The toy quadcopter lands on this basket, which also guards the propellers from below. Heights from the floor, radii from the craft's axis.

- Body: sockets 5.1 wide at radius 53.7 on the diagonals, their floors at 30. A 1.4 × 6 screw goes up each, and must reach 35.
- Eye hoods: two screw tubes at each main axis stand at height 33.4, 69.5 out and 7.2 to each side. Screws come from above, to 28.6.
- Eyes: 6.2 across, axis at 40.6, to be carried from beneath near radius 70.
- Upper cage: meets at 37.4; eight 1.4 × 6 screws go up at radius 70.6, at 22.5° and every 45°, to 42.2.
- Light ring: inner radius 76.8 from 31.5 up, to be centred; its flange fills 36.7 to 37.4 from radius 73.4 outward. A light strip, 4 high, stands inside it from 32.5; its leads pass inward at one main axis.
- The belly is at 7, and an eye under it ends at 1.6.

The 83 g craft may drop 1 m onto one foot, 0.8 J. 100,000 yearly.

A drop on one foot should go straight into the body, so each foot and leg is one upright tube, 6 mm across near the floor and 4.9 mm where it enters the socket. The screw's head sits deep inside, at 29 mm, at the end of a bore that is open at the foot.

Polypropylene gives in a fall and is light. The shallow bowl has a rim, two hoops and round braces, laid out so that two mould halves meet in every window and no slides are needed. The lower hoop ends 4.1 mm above the floor, so only the feet stand on it.

Eight posts carry the screws of the upper cage. Their bores are open below, so the cages come apart without opening the body. Sixteen lugs on the rim reach a radius of 76.65 mm: they centre the ring with 0.15 mm of play and carry the light strip. Pairs of ribs cradle the eyes, and notches in the rim let the leads through.

CAD program (CadQuery, mm):

```python
"""Lower cage, drawn bottom up, as it lies in its mould: z = 0 is the floor, and heights above it are negative."""

import math
import cadquery as cq

DRAFT = 0.6  # degrees, on walls and bosses
CORE_DRAFT = 0.8  # degrees, where the piece shrinks onto pins and rims
SHUT_OFF = 2  # degrees, on the hoops, along whose faces core and cavity slide shut
WALL = 0.8
STATIONS = (0, 90, 180, 270)  # degrees, the main axes, where the eyes lie
SCREW_D = 1.4
PILOT_D, CLEAR_D, COUNTERBORE_D, BOSS_D, GRIP = 1.1, 1.6, 3, 3.2, 1.2
RING_R = 77.5
RING_IN = 73.4
RING_Z0 = 31.5
RING_Z1 = 37.4
RING_WALL = 0.7
EYE_Z = 40.6
EYE_D = 6.2
EYE_L = 12


class Hoop:
    def __init__(self, r, z, w, h):
        self.r, self.z, self.w, self.h = r, z, w, h


class Tier:
    def __init__(self, angle, d, valley, peak, out, up):
        self.angle, self.d, self.valley, self.peak, self.out, self.up = angle, d, valley, peak, out, up


POST_ANGLE = 22.5
WEB = 1
CAGE_SCREW_R = 70.6
RIM_R, RIM_TOP = 74.6, RING_Z1 - RING_WALL
BOWL_HOOPS = (Hoop(RIM_R, -32.4, 0.8, 1.4), Hoop(67.5, -14.7, 1.6, 2.6), Hoop(57.4, -5.7, 2.6, 1.6))
BOWL_TIERS = (
    Tier(22.5, 1.7, (73.4, -31.9), (67.4, -13.9), 2, 0),
    Tier(22.5, 1.4, (66.2, -13.1), (56.5, -5.1), 0, 1.3),
)
BOWL_POST, BOWL_POST_W, BOWL_POST_T, BOWL_TUBE_D = ((72.6, -31.6), (70.2, -23.5), (66.1, -14.3)), 5.2, 1.6, 4.4  # inner face, rim to hoop
BOWL_TUBE_END = ((68.2, -17.5), (73.2, -30.1))  # the slope on which a screw tube ends inside its post
HEEL, HEEL_W = ((66.2, -14.9), (66.4, -14.2), (67.9, -14.2), (69.6, -16), (69.75, -22), (69.2, -22)), 5.8  # blends two braces into a post
BOWL_RIB, BOWL_RIB_W, BOWL_RIB_T = ((66.1, -13.8), (61.2, -8.8), (56, -5.3)), 2.6, 1.05
LUG_W, LUG_R = 3, RING_R - RING_WALL - 0.15  # carry the light strip and centre the ring
FOOT_XY, FOOT_D, FOOT_H, LEG_D, LEG_TOP, LEG_FLOOR = 38, 6, 7.5, 4.9, 30, 1
EYE_SCREW, EYE_SEAT_Z, EYE_BOSS_TIP, EYE_BOSS_WAIST = (69.5, 7.2), 33.4, 24.6, 28
CRADLE_X, CRADLE_Y, CRADLE_Z = 68.4, 2.1, (29.6, 38.6)
STRIP_NOTCH_W, STRIP_NOTCH_Z = 2.8, 33
FOOT_R = FOOT_XY * math.sqrt(2)


def lean(height, angle=DRAFT):
    return abs(height) * math.tan(math.radians(angle))


def polar(r, angle, z=0):
    return cq.Vector(r * math.cos(math.radians(angle)), r * math.sin(math.radians(angle)), z)


def radial(angle):
    """The upright plane through the main axis at that angle: x is the radius, y the height."""
    return cq.Plane((0, 0, 0), polar(1, angle), polar(1, angle - 90))


def around(part, angle):
    return part.rotate((0, 0, 0), (0, 0, 1), angle)


def turned(profile, at=(0, 0), arc=360):
    """A body of revolution about an upright axis, from its (radius, height) corners."""
    return cq.Workplane("XZ").polyline(profile).close().revolve(arc, (0, 0), (0, 1)).translate(at)


def pin(d, z0, z1, at=(0, 0), draft=DRAFT):
    """A round boss or hole, d across at z0; it narrows toward z1, or widens if the draft is negative."""
    return turned([(0, z0), (d / 2, z0), (d / 2 - lean(z1 - z0, draft), z1), (0, z1)], at)


def prism(plane, corners, depth):
    """A plate that reaches to that depth on both sides of the plane."""
    return cq.Workplane(plane).workplane(offset=-depth).polyline(corners).close().extrude(2 * depth)


def block(x0, x1, width, z0, z1, y=0, draft=DRAFT):
    """A rib or box of these sizes at z0; it narrows toward z1, or widens if the draft is negative."""
    if draft < 0:
        more = lean(z1 - z0, -draft)
        return block(x0 - more, x1 + more, width + 2 * more, z1, z0, y, -draft)
    body = cq.Workplane("XY").rect(x1 - x0, width).extrude(abs(z1 - z0), taper=draft)
    if z1 < z0:
        body = body.rotate((0, 0, 0), (1, 0, 0), 180)
    return body.translate(((x0 + x1) / 2, y, z0))


def pilot(z, way, at, depth):
    """The cored hole of a thread-forming screw, with its lead-in, from the face at z."""
    return turned([(0, z), (SCREW_D / 2, z), (PILOT_D / 2 + lean(2, CORE_DRAFT), z + way * 0.25), (PILOT_D / 2 - lean(depth - 2.25, CORE_DRAFT), z + way * depth), (0, z + way * depth)], at)


def hoop_corners(hoop):
    """Outer base corner and inner top corner: the parting line runs along these two."""
    return (hoop.r, hoop.z), (hoop.r - hoop.w - lean(hoop.h, SHUT_OFF), hoop.z + hoop.h)


def hoop_round(hoop):
    return 0.55 * min(hoop.w, hoop.h)


def hoop_body(hoop):
    """A hoop of leaf section: round on its outer shoulder and under its inner side."""
    base, top = hoop_corners(hoop)
    shoulder, under = (top[0] + hoop.w, top[1]), (base[0] - hoop.w, base[1])
    rounded = cq.selectors.NearestToPointSelector((*shoulder, 0)) + cq.selectors.NearestToPointSelector((*under, 0))
    section = cq.Sketch().polygon([base, shoulder, top, under, base]).vertices(rounded).fillet(hoop_round(hoop))
    return cq.Workplane("XZ").placeSketch(section).revolve(45, (0, 0), (0, 1))


def brace_line(tier):
    """Valley, middle and peak of a brace."""
    start, end = polar(tier.valley[0], 0, tier.valley[1]), polar(tier.peak[0], tier.angle, tier.peak[1])
    across = (end - start).cross(cq.Vector(0, 0, 1)).normalized()
    upward = across.cross(end - start).normalized()
    return start, (start + end) * 0.5 + across * tier.out + upward * tier.up, end


def bent_bar(points, section, over=0):
    """A section, drawn with x toward the outside of the bend, carried along the arc through three points and over mm past its ends."""
    path = cq.Edge.makeThreePointArc(*points)
    center = path.arcCenter()
    axis_end = center + (points[1] - points[0]).cross(points[2] - points[1]).normalized()
    extra = math.degrees(over / path.radius())
    plane = cq.Plane(points[0], points[0] - center, path.tangentAt(0))
    face = cq.Face.makeFromWires(section.val()).moved(plane.location).rotate(center, axis_end, -extra)
    bar = cq.Solid.revolve(face, math.degrees(path.Length() / path.radius()) + 2 * extra, center, axis_end)
    return cq.Workplane(obj=bar)


def zigzag(rising, angle):
    """A rising half wave and its mirror image, from an eye to a diagonal."""
    falling = around(rising.mirror("XZ"), 2 * angle)
    return rising.add(falling)


def braces(tier, lower, upper):
    """Round braces. Each starts inside the lower hoop and ends outside the upper one, so that core and cavity reach all of it."""
    (r0, z0), (r1, z1) = hoop_corners(lower)[1], hoop_corners(upper)[0]
    low, high = lower.z + 0.1, z1 + upper.h + 2
    room = [(r0 + 2, low), (r0 + 2, z0), (r0, z0), (r0 - lean(high - z0, SHUT_OFF), high), (r1 - 2, high), (r1 - 2, z1), (r1, z1), (r1 + lean(z1 - low, SHUT_OFF), low)]
    section = around(cq.Workplane("XY").circle(tier.d / 2), 140)
    return zigzag(turned(room, arc=tier.angle).intersect(bent_bar(brace_line(tier), section, 4)), tier.angle)


def rib(line, angle, width, thick):
    """A rib of D section in an upright plane; line is three (radius, height) points of its flat inner face."""
    section = cq.Workplane("XY").moveTo(0, -width / 2).threePointArc((thick, 0), (0, width / 2)).close()
    return bent_bar([polar(r, angle, z) for r, z in line], section)


def fin(angle, r0, r1, z0, z1, thick=WEB, y=0):
    """A radial web that is thinnest at z0."""
    return around(block(r0, r1, thick, z0, z1, y, draft=-DRAFT), angle)


def eighth():
    return turned([(0, -60), (90, -60), (90, 130), (0, 130)], arc=45)


def all_round(part):
    """A whole cage from the eighth between an eye and a diagonal."""
    quarter = part.union(part.mirror("XZ"), glue=True, clean=False)
    others = cq.Workplane("XY")
    for a in STATIONS[1:]:
        others = others.add(around(quarter, a))
    return quarter.union(others, glue=True, clean=False)


def foot_bore():
    return pin(COUNTERBORE_D, LEG_FLOOR - LEG_TOP, 1, polar(FOOT_R, 45), -DRAFT)


def post_bore():
    return pin(COUNTERBORE_D, GRIP - RING_Z1, BOWL_HOOPS[1].z + 2, polar(CAGE_SCREW_R, POST_ANGLE), -DRAFT)


def eye_boss():
    """Takes one screw of a sensor hood; a web ties it to the rim."""
    (x, y), inner = EYE_SCREW, hoop_corners(BOWL_HOOPS[0])[1][0]
    seat, tip = (pin(BOSS_D, -EYE_BOSS_WAIST, -z, EYE_SCREW, 1.2) for z in (EYE_SEAT_Z, EYE_BOSS_TIP))
    return (
        seat.union(tip)
        .union(fin(0, x, inner - 0.1, -EYE_SEAT_Z, 1.5 - EYE_BOSS_WAIST, y=y))
        .cut(pilot(-EYE_SEAT_Z, 1, EYE_SCREW, EYE_SEAT_Z - EYE_BOSS_TIP - 1.2))
    )


def cradle():
    """One of the two ribs that an eye lies on; it steps down under the light ring."""
    (z0, z1), (inner, edge) = CRADLE_Z, hoop_corners(BOWL_HOOPS[0])[1]
    eye = cq.Workplane("YZ", origin=(CRADLE_X - EYE_L, 0, -EYE_Z)).circle(EYE_D / 2).extrude(2 * EYE_L)
    return (
        fin(0, CRADLE_X, RING_IN - 0.3, -z1, -z0, y=CRADLE_Y)
        .union(fin(0, inner - 1, inner + 0.3, -RIM_TOP, edge + 0.5, WALL, CRADLE_Y))
        .cut(eye)
    )


def leg():
    """Foot and leg in one tube, widest where it passes the inner hoop."""
    waist, top, foot = BOWL_HOOPS[2].z + 0.5, LEG_D / 2, FOOT_D / 2
    return turned([(0, -LEG_TOP), (top - 0.3, -LEG_TOP), (top, 0.3 - LEG_TOP), (top + lean(LEG_TOP - FOOT_H), -FOOT_H), (foot, -FOOT_H),
                   (foot, waist), (foot - lean(waist), -0.3), (foot - 0.35, 0), (0, 0)], polar(FOOT_R, 45))


def bowl_eighth():
    rim, screw, foot = BOWL_HOOPS[0], polar(CAGE_SCREW_R, POST_ANGLE), polar(FOOT_R, 45)
    inner, edge = hoop_corners(rim)[1]
    cage = turned([(inner + lean(RIM_TOP + edge, CORE_DRAFT), -RIM_TOP), (rim.r - lean(RIM_TOP + rim.z, CORE_DRAFT), -RIM_TOP), (rim.r, rim.z), (rim.r - 0.05, edge - 0.3), (rim.r - 0.35, edge), (inner, edge)], arc=45)
    for a in (0, POST_ANGLE, 45):
        cage = cage.union(around(block(RIM_R - 0.3, LUG_R, LUG_W, rim.z, -RING_Z0), a).intersect(eighth()))
    cage = cage.cut(block(inner - 1, RING_R, STRIP_NOTCH_W, -STRIP_NOTCH_Z, -RING_Z1, draft=-DRAFT))
    cage = cage.union(eye_boss().add(cradle()).add(fin(POST_ANGLE, CAGE_SCREW_R + 1, inner + 0.3, -RIM_TOP, edge - 0.3, 1.4)))

    cage = cage.union(rib(BOWL_POST, POST_ANGLE, BOWL_POST_W, BOWL_POST_T))
    tube_room = prism(radial(POST_ANGLE), [*BOWL_TUBE_END, *((r, -EYE_Z) for r, _ in BOWL_TUBE_END[::-1])], BOWL_POST_W)
    cage = cage.union(pin(BOWL_TUBE_D, -RING_Z1, BOWL_HOOPS[1].z - 1, screw, -DRAFT).intersect(tube_room))

    hoops = hoop_body(BOWL_HOOPS[1]).add(hoop_body(BOWL_HOOPS[2]))
    for a in (0, 45):
        hoops = hoops.add(rib(BOWL_RIB, a, BOWL_RIB_W, BOWL_RIB_T).intersect(eighth()))
    cage = cage.union(hoops)
    cage = cage.union(leg().intersect(eighth()))
    for tier, lower, upper in zip(BOWL_TIERS, BOWL_HOOPS, BOWL_HOOPS[1:]):
        cage = cage.union(braces(tier, lower, upper))
    heel_room = around(block(FOOT_R, RING_R, HEEL_W, BOWL_HOOPS[1].z + 1, -LEG_TOP, draft=SHUT_OFF), POST_ANGLE)
    cage = cage.union(prism(radial(POST_ANGLE), HEEL, HEEL_W).intersect(heel_room))

    cage = cage.cut(foot_bore()).cut(post_bore())
    for at in (screw, foot):
        cage = cage.cut(pin(CLEAR_D, -RING_Z1, 3 - LEG_TOP, at, 0))
    return cage


result = all_round(bowl_eighth())
```
